Design the stylus that touches the workpiece in contour measurements. It is drawn over ground and hardened steel all day, sideways to its own length.

- It sits in a 3 mm hole across the end of an 8 mm rod, where an M2.5 set screw presses on it from the rod's free end.
- The tip must lie 33 mm below the rod's axis.
- The tip's radius is 0.025 mm; the evaluation corrects for this value.
- With the rod level, it should follow walls to within 3° of upright toward the rod's free end, and to within 15° toward the other end.
- The tip force is 50 mN at most.
- Nothing may stand above the rod.
- 360 a year, three in each instrument.

A worn tip changes the radius that the evaluation relies on, so the stylus is solid tungsten carbide. Carbide can't be turned or milled sensibly. The wire cuts the flanks from a square sintered stick, the shank is ground round, and the last of the tip is lapped.

The shank is 2.98 mm and ends 4 mm above the rod's axis, flush with the rod. With the tip at 33 mm it is 37 mm long.

The tip isn't in the middle but 1.4 mm toward the rod's free end, almost at the edge of the shank. So the front flank needs only 1° of lean, and the rear one gets 12°; both stay inside the walls asked for. The rear bevel runs out about 14 mm above the tip, and above that the shank is fully round and stiff, as it is in the clamp.

Seen from the front, both sides lean 20°, which leaves a narrow tip that gains width quickly.

The model, in CadQuery:

```python
"""Contour stylus."""

from math import cos, radians, sin, tan
import cadquery as cq

ROD_D = 8
STYLUS_D, STYLUS_DROP, TIP_X, TIP_R = 3, 33, -1.4, 0.025
TIP_FLANKS = {"y": (TIP_X, -1, 12), "x": (0, -20, 20)}  # seen along each axis: where the tip lies, and the lean of its two flanks


def tip_prism(plane, u, *leans):
    """Two flanks, and their corner rounded to the tip radius, whose lowest point lies at u."""
    a, b = (radians(lean) for lean in leans)
    middle = TIP_R - STYLUS_DROP
    left = (u - TIP_R * cos(a), middle + TIP_R * sin(a))
    right = (u + TIP_R * cos(b), middle - TIP_R * sin(b))
    return (
        cq.Workplane(plane)
        .moveTo(left[0] + (ROD_D - left[1]) * tan(a), ROD_D)
        .lineTo(*left)
        .threePointArc((u, -STYLUS_DROP), right)
        .lineTo(right[0] + (ROD_D - right[1]) * tan(b), ROD_D)
        .close()
        .extrude(STYLUS_D, both=True)
    )


def make_contour_stylus():
    """Carbide, with a single bevel, relieved at the sides and ground to the tip radius; origin on the rod's axis."""
    return (
        cq.Workplane("XY")
        .workplane(offset=-STYLUS_DROP)
        .circle((STYLUS_D - 0.02) / 2)
        .extrude(STYLUS_DROP + ROD_D / 2)
        .intersect(tip_prism("XZ", *TIP_FLANKS["y"]))
        .intersect(tip_prism("YZ", *TIP_FLANKS["x"]))
    )


result = make_contour_stylus()
```
